A bridge over the belts in a robot arm. It carries the lift's ball nut and two motors. Datum: quill axis on the arm frame's top, x forward, z up, mm.

- Frame: M4 threads at (-98, ±31.5), (-32.5, ±31.5), (-110, 31.5), (-41.5, -31.5); 4 mm pins at (-110, -31.5), (-41.5, 31.5).
- Nut bearing: 48 body, 64 flange resting at z = 37, six M4 on a 56 circle. It must shift 0.15 each way to align.
- Motor plates or their spacers at z = 37, x = -124.9 and -70.4: four M4 each, 36 x 49 apart. The first motor's 22 mm pulley hub passes down.
- Underneath, up to z = 27: belts, and a 67 wheel at x = -69.7, whose 12 mm end washer and screw reach z = 31.5. Its bracket's screws need a key from above, at x = -85.7 and -64.7, y = ±18.5. A second 67 wheel turns under the nut, at x = 0, and reaches z = 9.5 with its screws.
- A 40 mm square motor stands up through it at x = -175.
- The arm's cover goes over it: at z = 37 its inside is 37.4 from the middle on either side, and 33.9 from the quill axis round the front.
- Cable brackets: M4 at y = ±29.5, z = 32.5, x = -172, -161, -136, -126.
- Net stop load at the nut: 2 kN down.
- 1,000 a year.

Nut, motors and pins must lie true to one another, so the bridge is one piece, milled from a 6061 block: a 9 mm deck on four legs.

The legs stand where the wheels leave room. Their inner faces are 55 mm apart, and the nearest corner is 2.5 mm from the rear wheel's rim and 1.3 mm from the belt that runs from it to the first motor. The rear of the deck is a fork, 43 mm wide inside, round the upright motor; its outer sides take the cable brackets.

One pin has a reamed hole, the one near the quill, and the other a slot that points at it. The nut's position is then fixed close by, and the pins' distance may stray. The bore for the nut's bearing is 48.3 mm, so the bearing floats until the quill has aligned it, and its screws then hold it by friction.

The deck overhangs the front legs by 28 mm to the quill axis. That is its weak place under the 2 kN, and is to be tested.

CAD program (CadQuery, mm):

```python
"""Nut mount. Here x counts from the upright motor's axis and z from the arm frame's underside: the brief's datum is at x = 175, z = 29."""

import math
import cadquery as cq

PITCH = 0.7  # M4
TAP_DRILL = 3.3
CLEARANCE = 4.5
LEAD_IN = 0.5


def ring(d, count, first=0, x=0):
    angles = [math.radians(first + 360 * k / count) for k in range(count)]
    return [(x + d / 2 * math.cos(a), d / 2 * math.sin(a)) for a in angles]


def grid(xs, ys):
    return [(x, y) for x in xs for y in ys]


def pair(half, middle=0):
    return middle - half, middle + half


LINK_2 = 175
LIMB_H = 29
SERVO_CIRCLE = 46
NUT_D = 48
NUT_CIRCLE = 56
ROLL_X, IDLER_X, LIFT_X = 50.1, 105.3, 104.6  # belts 252-3GT, 279-3GT and 261-3GT
DECK_UNDER, DECK_TOP, DECK_TAIL, DECK_NECK, DECK_HALF, LEG_INSIDE = 57, 66, -4, 29.5, 36.5, 27.5
DECK_T = DECK_TOP - DECK_UNDER
DECK_END_R = 33
MOUNT_LEGS = [(60, 82), (129, 147)]
DECK_SIDE = [(166, DECK_END_R), (156, DECK_HALF), (MOUNT_LEGS[0][0], DECK_HALF), (MOUNT_LEGS[0][0], DECK_NECK), (DECK_TAIL, DECK_NECK)]
DECK_WAY_D = 28
MOUNT_Y = 31.5
MOUNT_SPOTS = grid((77, 142.5), pair(MOUNT_Y)) + [(65, MOUNT_Y), (133.5, -MOUNT_Y)]
MOUNT_PINS = [(65, -MOUNT_Y), (133.5, MOUNT_Y)]
PLATE_SPOTS = grid(pair(18), pair(24.5))
IDLER_SPOTS = grid((-16, 5), pair(18.5))
DOWEL_D, DOWEL_DEPTH = 4, 6.5
MOUNT_NUT_WAY = NUT_D + 0.3  # the ball nut floats in it until the quill has aligned it with the spline nut
MOUNT_NUT_TAPS = ring(NUT_CIRCLE, 6, 30, LINK_2)
MOUNT_PLATE_TAPS = [(c + x, y) for c in (ROLL_X, LIFT_X) for x, y in PLATE_SPOTS]
MOUNT_KEY_WAYS = [(IDLER_X + x, y) for x, y in IDLER_SPOTS]  # to tension the second roll belt, with the lift motor lifted off
RELIEF_SPOTS, RELIEF = ring(SERVO_CIRCLE, 2, -45, ROLL_X), (7.5, 1)  # for the tips of the roll motor's screws
FORK_SPOTS, NECK_SPOTS = (grid(xs, [(DECK_UNDER + DECK_TOP) / 2]) for xs in ((3, 14), (39, 49)))
SIDE_TAP_DEPTH = 8.5


def blind_hole(d, depth, core, deep):
    """A blind hole's tool, rising from the origin: the finished bore, then the drill that started it."""
    profile = [(0, 0), (d / 2, 0), (d / 2, depth), (core / 2, depth), (core / 2, deep), (0, deep + 0.3 * core)]
    return cq.Workplane("XZ").polyline(profile).close().revolve(360, (0, 0, 0), (0, 1, 0))


deck = (
    cq.Workplane("XY", origin=(0, 0, DECK_UNDER))
    .moveTo(LINK_2, -DECK_END_R)
    .threePointArc((LINK_2 + DECK_END_R, 0), (LINK_2, DECK_END_R))
)
for x, y in DECK_SIDE + [(x, -y) for x, y in DECK_SIDE[::-1]]:
    deck = deck.lineTo(x, y)
deck = (
    deck.close()
    .extrude(DECK_T)
    .edges("|Z").edges("<X").fillet(3)
    .edges("|Z").edges(cq.selectors.BoxSelector((59, -30, DECK_UNDER), (61, 30, DECK_TOP))).fillet(4.5)
    .edges("|Z").edges(cq.selectors.BoxSelector((155, -40, DECK_UNDER), (167, 40, DECK_TOP))).fillet(10)
)

# round the elbow motor
fork = (
    cq.Workplane("XY", origin=(6, 0, DECK_UNDER))
    .rect(36, 43)
    .extrude(DECK_T)
    .edges("|Z").fillet(4.5)
)
mount = deck.cut(fork)

for x0, x1 in MOUNT_LEGS:
    legs = (
        cq.Workplane("XY", origin=((x0 + x1) / 2, 0, LIMB_H))
        .pushPoints([(0, y) for y in pair((LEG_INSIDE + DECK_HALF) / 2)])
        .rect(x1 - x0, DECK_HALF - LEG_INSIDE)
        .extrude(DECK_UNDER - LIMB_H)
    )
    mount = mount.union(legs)

mount = (
    mount.copyWorkplane(cq.Workplane("XY", origin=(0, 0, DECK_TOP)))
    .pushPoints([(LINK_2, 0)]).cskHole(MOUNT_NUT_WAY, MOUNT_NUT_WAY + 2 * LEAD_IN, 90)
    .pushPoints([(ROLL_X, 0), (IDLER_X, 0)]).hole(DECK_WAY_D)
    .pushPoints(RELIEF_SPOTS).circle(RELIEF[0] / 2).cutBlind(-RELIEF[1])
    .pushPoints(MOUNT_SPOTS).cboreHole(CLEARANCE, 7.5, 4.5)
    .pushPoints(MOUNT_NUT_TAPS + MOUNT_PLATE_TAPS).hole(4)
    .pushPoints(MOUNT_KEY_WAYS).hole(5)
)

# the dowel next to the quill
dowel = blind_hole(DOWEL_D, DOWEL_DEPTH, DOWEL_D - 0.2, DOWEL_DEPTH + 1)
mount = mount.cut(dowel.translate((*MOUNT_PINS[1], LIMB_H)))

# The slot for the second of two dowels: it points at the first, so that their distance may stray.
(x0, y0), (x1, y1) = MOUNT_PINS
dowel_slot = (
    cq.Workplane("XY", origin=(x0, y0, LIMB_H))
    .slot2D(DOWEL_D + 1, DOWEL_D, math.degrees(math.atan2(y1 - y0, x1 - x0)))  # 4 H7 wide
    .extrude(DOWEL_DEPTH)
)
mount = mount.cut(dowel_slot)

fork_taps = cq.Workplane("XZ").pushPoints(FORK_SPOTS).circle(2).extrude(DECK_HALF, both=True)
mount = mount.cut(fork_taps)

neck_tap = blind_hole(4, SIDE_TAP_DEPTH, TAP_DRILL, SIDE_TAP_DEPTH + 3 * PITCH)
for side in (1, -1):
    for x, z in NECK_SPOTS:
        mount = mount.cut(neck_tap.rotate((0, 0, 0), (1, 0, 0), side * 90).translate((x, side * DECK_NECK, z)))

result = mount
```
